Under a floor robot, a side brush turns at 180 rpm on a 7 mm shaft. This part closes its gear case and carries the shaft's lower bush. Measure from the shaft axis, with z downward from the motor's face (mm).

The case mouth is at z = 14. Its outside follows radii of 18.1, 17.2, 13.7 and 12.7 about (0, 0), (16.4, 11.5), (27.5, 25.7) and (28.8, 10.7); its wall is 1.5. Screws, size 2.2, stand at (-5.2, 18.4) and (31.7, -1). Gear pins of 2 mm at the second and third centres end at z = 14.8, and their gears at 12.8.

The bush is sintered bronze, 7 x 10 x 8, at z = 14 to 22. The shaft is moulded with a taper, and measures 6.75 mm where it leaves the bush. The robot's floor plate lies at z = 16.2 to 18.8, with a 15 mm hole round the shaft and a 5.2 mm hole at each of the two screws, for its head; the next plate starts at 25.2. Side load on the bush is about 15 N. Hair and grit come from below. 300,000 a year.

The lid aligns the bush with the gears and must fit above the floor plate. PA6-GF30 keeps the bush's press fit and the pin centres; injection moulding gives all of them in one pull.

The plate is 1.8 mm thick and ends at z = 15.8, 0.4 mm clear of the floor plate. Only the bush's boss goes on, 14 mm across, through the 15 mm hole to z = 23.4. A 1 mm lip centres the lid in the case, and 2.05 mm blind holes steady the gear pins.

The bush goes in from the gear side against a 1.4 mm shoulder, so the brush can't pull it out. Its 9.94 mm seat is straight over the last 2.9 mm and flares towards the mouth, which guides the bush in and lets the core release. The shoulder's 7.6 mm hole leaves 0.4 mm round the shaft, which is 6.75 mm there, a narrow path for hair. At 15 N the bush sees 15 / (7 x 8) = 0.3 MPa.

The model, in OpenSCAD:

```openscad
// Brush cover.

$fn = 96;
eps = 0.01;

DRAFT = 0.6;
LEAN = tan(DRAFT);
PRESS = 0.06;
SMALL_BOSS = 4.8;
SMALL_CLEAR = 2.5;
SEAT_LAND = 2.9;
// Gears: module, teeth, profile shift
PINION_16 = [0.5, 16, 0.3];
FIRST_WHEEL = [0.5, 44, -0.3];
FIRST_PINION = [0.6, 12, 0.3];
SECOND_WHEEL = [0.6, 48, -0.3];
SECOND_PINION = [0.8, 12, 0.3];
FINAL_38 = [0.8, 38, -0.3];
CASE_WALL = 1.8;
CASE_DEPTH = 14;
STACK = 3.8;
STACK_HEIGHT = 9;
CASE_OUTER = CASE_DEPTH + CASE_WALL;
PIN = 2;
PIN_Z = 0.8;
BRUSH_BUSH = [7, 10, 8];  // bore, outer, length
BRUSH_CASE_SCREWS = [[-5.2, 18.4], [31.7, -1]];

function polar(r, angle, at = [0, 0]) = at + r * [cos(angle), sin(angle)];

// Centre distance of two gears.
function apart(a, b) = a[0] * ((a[1] + b[1]) / 2 + a[2] + b[2]);

function case_radius(gear) = gear[0] * (gear[1] / 2 + 1 + gear[2]) + 0.7 + CASE_WALL;

// Axes of final gear, second gear, first gear and motor.
function train(pinion, final, angles) =
    let (
        second = polar(apart(final, SECOND_PINION), angles[0]),
        first = polar(apart(SECOND_WHEEL, FIRST_PINION), angles[1], second)
    )
    [[0, 0], second, first, polar(apart(FIRST_WHEEL, pinion), angles[2], first)];

BRUSH_TRAIN = train(PINION_16, FINAL_38, [35, 52, -85]);

function case_radii(final) =
    [case_radius(final), case_radius(SECOND_WHEEL), case_radius(FIRST_WHEEL), 12.8];

module discs(points, d) {
    for (p = points)
        translate(p) circle(d = d);
}

module plate(z0, z1) {
    translate([0, 0, z0]) linear_extrude(z1 - z0) children();
}

module holes(points, d, z0, z1) {
    plate(z0, z1) discs(points, d);
}

// A press seat: a straight land above its floor, and a lead-in from there to its mouth.
module seat(d, mouth, floor) {
    land = floor - SEAT_LAND;
    mouth_r = d / 2 + (land - mouth) * 3 * LEAN + 0.1;
    rotate_extrude()
        polygon([
            [0, mouth - eps], [mouth_r, mouth - eps], [mouth_r, mouth],
            [d / 2, land], [d / 2, floor], [0, floor]
        ]);
}

module case_outline(axes, radii, grow = 0) {
    hull()
        for (i = [0 : len(axes) - 1])
            translate(axes[i]) circle(radii[i] + grow, $fn = 180);
}

// The lid of a gear case, with a lip that registers in the tub.
module gear_cover(axes, radii, screws) {
    pins = [axes[1], axes[2]];
    difference() {
        union() {
            plate(CASE_DEPTH, CASE_OUTER) {
                case_outline(axes, radii, -0.13);
                discs(screws, SMALL_BOSS + 0.2);
            }
            plate(STACK + STACK_HEIGHT + 0.2, CASE_DEPTH + eps) {
                difference() {
                    case_outline(axes, radii, -CASE_WALL);
                    case_outline(axes, radii, -CASE_WALL - 1.1);
                    discs(screws, SMALL_BOSS + 0.6);
                }
                discs(pins, 5);
            }
        }
        holes(pins, PIN + 0.05, STACK + STACK_HEIGHT, PIN_Z + 14.1);
        holes(screws, SMALL_CLEAR, CASE_DEPTH - eps, CASE_OUTER + eps);
    }
}

module brush_cover() {
    bore = BRUSH_BUSH[0];
    outer = BRUSH_BUSH[1];
    length = BRUSH_BUSH[2];
    boss_r = (outer + 4) / 2;
    boss_top = CASE_DEPTH + length + 1.4;

    difference() {
        union() {
            gear_cover(BRUSH_TRAIN, case_radii(FINAL_38), BRUSH_CASE_SCREWS);
            translate([0, 0, CASE_OUTER - eps])
                cylinder(
                    h = boss_top - CASE_OUTER + eps,
                    r1 = boss_r,
                    r2 = boss_r - (boss_top - CASE_OUTER) * LEAN
                );
        }
        seat(outer - PRESS, CASE_DEPTH, CASE_DEPTH + length);
        holes([[0, 0]], bore + 0.6, CASE_DEPTH - eps, CASE_DEPTH + length + 2);
    }
}

brush_cover();
```
